A display figure stands on soft rubber feet 10 mm high and is held by two M10 floor bolts. Each bolt needs a solid path for its clamping force, past the feet and down to the floor.

- Datum: the floor. The base plate, 12 mm thick, lies from 10 to 22 mm up, and the part is welded into it.
- The bolt's washer, 20 mm across, bears 52 mm above the floor.
- The foam over the part starts level with its top, 52 mm up. A 30 mm well through it lets a socket reach the bolt.
- Floor holes are drilled on site, so the bolt needs about 2 mm of play all round.
- Worst pull from the figure: 1.3 kN on one bolt, besides its tightening.
- 80 a year, in damp air.

A plain tube does this. Sawn to 52 mm, it stands on the floor and carries the washer, so tightening the bolt presses steel on the floor and doesn't crush the rubber feet.

The tube is 20 x 3 mm. Its outside matches the washer, which has 5 mm all round in the well. Its 14 mm bore gives the M10 bolt the 2 mm of play. The wall's section is 160 mm², so 1.3 kN is only 8 MPa in the tube. The floor under it limits the tightening: a full 25 kN would press 156 MPa on it, and concrete bears about 25 MPa. So the bolt is tightened to 4 kN, about 8 N·m, which is 25 MPa and still three times the pull. A wedge anchor won't do here, as it needs about 25 to 45 N·m to set: the floor bolt must be an M10 stud set in resin, with a nut on the washer. S235 welds readily to the base plate. The ends are deburred, and paint follows the welding.

The part in build123d (millimetres):

```python
"""Anchor sleeve."""

from build123d import *

FOOT = (40, 36, 10, 8, 10)
ANCHOR_TUBE = (20, 3)
DECK_T = 12
BASE_TUBE = (40, 30, 3, 4)
DECK_TOP = FOOT[2] + DECK_T
RAIL_TOP = DECK_TOP + BASE_TUBE[1]
ANCHOR_L = RAIL_TOP
MIN_Z = (Align.CENTER, Align.CENTER, Align.MIN)

d, wall = ANCHOR_TUBE
with BuildPart() as sleeve:
    Cylinder(d / 2, ANCHOR_L, align=MIN_Z)
    Hole(d / 2 - wall)  # passes an M10 floor bolt, with 2 of play all round

result = sleeve.part
```
